- Rotor shaft of a servo motor, 3,000 rpm, 2,000 a year. Datum: mounting face, z rearward.
- Output: end 24 k6 x 50 forward of z 0, shoulder at z 0, M8 centre thread.
- Load: 1,000 N across the shaft at z -25, with 25 N m peak torque.
- Front bearing 30 x 62 x 16 at z 13.5, held by a circlip 30 x 1.5 in front. A seal sleeve presses on ahead of that.
- Rotor core: bore 32.04, z 76 to 126, key 6 x 6 x 50. A 3 mm disc lies at each end, pressed on.
- Rear bearing 20 x 47 x 14 at z 145, with a circlip 20 x 1.2 behind.
- Encoder coupling: hub with 6 mm bore, 6 long, at z 163.5, M3 set screw.
- Bearings are pressed on, so the shaft needs faces to stand on.

Strength is not the hard part. At the 24 mm shoulder bending is 25 N m / 1,357 mm³ = 18 MPa, and torsion adds 9 MPa of shear. C45 yields above 300 MPa, so it needs no hardening. Fits and run-out matter more: the shaft is turned from both ends, then the shaft end, journals and core seat are ground. To share one axis they are ground between centres, and the cone at the M8 thread gives a centre only in the front end. So the rear stub's end face has a 60° centre hole too, 1.6 mm with a 3.35 mm mouth (DIN 332 A), which leaves 0.8 mm beside the flat.

- Diameters fall from a 38 mm collar towards both ends, so everything slides on from its own side.
- The collar runs from z 29.5 to 73. One face stops the front bearing, the other the first disc.
- The journals are 30.008 and 20.008 mm, for a light press.
- A 26 mm neck stops the rear bearing. Its shoulder also carries the shaft while the front bearing is pressed on.
- Seat shoulders have 0.6 mm fillets.
- The rear stub has a flat, 0.5 mm deep, which gives the set screw one angle.

The model, in build123d:

```python
"""Shaft."""

import math
from collections import namedtuple
from functools import cache
from build123d import *

Corner = namedtuple("Corner", "kind size")
Drilling = namedtuple("Drilling", "d depth thread thread_depth mouth point reamed", defaults=(0, 0, 0.3, 140, False))
FLAT = 180


def rnd(radius):
    return Corner("round", radius)


def cham(length):
    return Corner("chamfer", length)


def tan(degrees):
    return math.tan(math.radians(degrees))


def spot(origin, outward):
    """The mouth of a hole."""
    return Plane(origin, z_dir=outward).location


FORWARD = (0, 0, -1)
REARWARD = (0, 0, 1)
UP = (0, 1, 0)
FRONT_BEARING, FRONT_BEARING_AT = (30, 62, 16), 13.5
REAR_BEARING, REAR_BEARING_AT = (20, 47, 14), 145
FRONT_SEAT_END = FRONT_BEARING_AT + FRONT_BEARING[2]
REAR_BEARING_END = REAR_BEARING_AT + REAR_BEARING[2]
FRONT_CLIP, REAR_CLIP = (28.6, 1.5, 3.5), (19, 1.2, 2.6)  # DIN 471: groove, thickness, width
SHEET = 0.5
SHEETS = 100
STACK_AT = 76
STACK_L = SHEET * SHEETS
STACK_END = STACK_AT + STACK_L
CORE_SEAT_R = 16
ROW_L = STACK_L / 2
KEY_W = 6
KEY_DEPTH = 3.5
DISC_T = 3
SHAFT_END_R, SHAFT_END_L, COLLAR_R, NECK_R, STUB_R, STUB_AT, STUB_L, STUB_FLAT = 12, 50, 19, 13, 3, 163.5, 5.5, 2.5
SHAFT_TIP, FRONT_JOURNAL_R, REAR_JOURNAL_R = -SHAFT_END_L, FRONT_BEARING[0] / 2 + 0.004, REAR_BEARING[0] / 2 + 0.004
COLLAR_END_AT, CORE_SEAT_END, SHOULDER_R = STACK_AT - DISC_T, STACK_END + DISC_T + 2, 0.6
SHAFT_FRONT = [(SHAFT_END_R, SHAFT_TIP, cham(1)), (SHAFT_END_R, 0, rnd(SHOULDER_R)), (FRONT_JOURNAL_R, 0, cham(0.5)),
               (FRONT_JOURNAL_R, FRONT_SEAT_END, rnd(SHOULDER_R)), (COLLAR_R, FRONT_SEAT_END, cham(0.5))]
SHAFT_REAR = [(COLLAR_R, COLLAR_END_AT, cham(0.5)), (CORE_SEAT_R, COLLAR_END_AT, rnd(SHOULDER_R)), (CORE_SEAT_R, CORE_SEAT_END, cham(1)),
              (NECK_R, CORE_SEAT_END, rnd(1)), (NECK_R, REAR_BEARING_AT, cham(0.3)), (REAR_JOURNAL_R, REAR_BEARING_AT, rnd(SHOULDER_R)),
              (REAR_JOURNAL_R, STUB_AT, cham(0.8)), (STUB_R - 0.01, STUB_AT, rnd(0.5)), (STUB_R - 0.01, STUB_AT + STUB_L, cham(0.4))]
CENTRE_HOLE = Drilling(6.8, 25, 8, 19, mouth=0)
CENTRE_CONE_D, CENTRE_CONE = 14, 60
REAR_CENTRE_HOLE, REAR_CENTRE_CONE_D = Drilling(1.6, 3, mouth=0, point=118), 3.35  # DIN 332 A, for grinding between centres


def outline(points):
    """A closed outline; a point's third item rounds or chamfers its corner."""
    area = sum(a[0] * b[1] - b[0] * a[1] for a, b in zip(points, [*points[1:], points[0]]))
    with BuildSketch() as sketch:
        Polygon(*[p[:2] for p in points][::1 if area > 0 else -1], align=None)
        for x, y, corner in (p for p in points if len(p) == 3):
            vertex = min(sketch.vertices(), key=lambda v: math.hypot(v.X - x, v.Y - y))
            (fillet if corner.kind == "round" else chamfer)(vertex, corner.size)
    return sketch.sketch


def half_section(points):
    """The (radius, z) outline of a round shape."""
    return Plane.XZ * outline(points)


def ring_section(inner, outer, start, end, edge=0):
    corner = (cham(edge),) if edge else ()
    return half_section([(inner, start, *corner), (outer, start, *corner), (outer, end, *corner), (inner, end, *corner)])


@cache
def drilled(hole, approach=0.5):
    """The room that a drill, its tap and its countersink clear, from Z = 0 down."""
    r, top = hole.d / 2, (hole.thread or hole.d) / 2
    mouth = [(top + hole.mouth, approach), (top + hole.mouth, 0), (top, -hole.mouth)] if hole.mouth else [(top, approach)]
    thread = [(top, -hole.thread_depth), (r, -hole.thread_depth)] if hole.thread else []
    tip = 0 if hole.point == FLAT else r / tan(hole.point / 2)
    with BuildPart() as room:
        revolve(half_section([(0, approach), *mouth, *thread, (r, -hole.depth), (0, -hole.depth - tip)]), Axis.Z)
    return room.part


with BuildPart() as shaft:
    revolve(half_section([(0, SHAFT_TIP + CENTRE_CONE_D / 2 / tan(CENTRE_CONE / 2)), (CENTRE_CONE_D / 2, SHAFT_TIP), *SHAFT_FRONT, *SHAFT_REAR,
                          (REAR_CENTRE_CONE_D / 2, STUB_AT + STUB_L), (0, STUB_AT + STUB_L - REAR_CENTRE_CONE_D / 2 / tan(CENTRE_CONE / 2))]), Axis.Z)
    add(spot((0, 0, SHAFT_TIP), FORWARD) * drilled(CENTRE_HOLE), mode=Mode.SUBTRACT)
    add(spot((0, 0, STUB_AT + STUB_L), REARWARD) * drilled(REAR_CENTRE_HOLE), mode=Mode.SUBTRACT)
    revolve(ring_section(FRONT_CLIP[0] / 2, COLLAR_R, FRONT_BEARING_AT - FRONT_CLIP[1] - 0.1, FRONT_BEARING_AT), Axis.Z, mode=Mode.SUBTRACT)
    revolve(ring_section(REAR_CLIP[0] / 2, COLLAR_R, REAR_BEARING_END, REAR_BEARING_END + REAR_CLIP[1] + 0.1), Axis.Z, mode=Mode.SUBTRACT)
    with BuildSketch(Plane((0, CORE_SEAT_R - KEY_DEPTH, STACK_AT + ROW_L), x_dir=REARWARD, z_dir=UP)):
        SlotOverall(STACK_L, KEY_W)
    extrude(amount=KEY_W, mode=Mode.SUBTRACT)
    with Locations((0, STUB_FLAT, STUB_AT + 1)):  # flat for the hub's set screw
        Box(2 * STUB_R, 1, STUB_L, align=(Align.CENTER, Align.MIN, Align.MIN), mode=Mode.SUBTRACT)

result = shaft.part
```
